A lock nut, M12 × 1, 18 mm across flats and 14.4 mm high, clamps the inner rings of two 12 × 28 × 8 mm bearings on a ball screw's 12 mm journal, and this ring passes its force on to the nearer inner ring, whose shoulder is 17 mm across. A shim with a 20 mm bore lies on the outer ring and stands 0.5 mm proud, with a 24 mm housing bore beyond it, and the journal's thread ends 18 mm from the bearing's face. The screw pushes or pulls with up to 6 kN at its peak; 40 rings are needed a year.

The nut is 20.8 mm over its corners, so directly on the bearing it would rub on the shim's 20 mm bore. The ring has to lift it clear. At 3 mm thick it leaves 2.5 mm between nut and shim, and the nut then turns freely in the 24 mm bore. It can't be much thicker: 3 + 14.4 = 17.4 mm, and the thread ends at 18.

The outside is 16.5 mm, so the ring touches only the inner ring's shoulder. The bore is 12.1 mm, to slip over the thread. That leaves 99 mm² of face, and 6,000 / 99 = 61 MPa, which is light for 303 stainless steel. It is turned from bar and parted off to length, with plain edges so that the whole face bears.

The part in CadQuery (millimetres):

```python
"""Bearing spacer."""

import cadquery as cq

NUT_SPACER_T = 3

result = cq.Workplane("XY").circle(16.5 / 2).circle(12.1 / 2).extrude(NUT_SPACER_T)
```
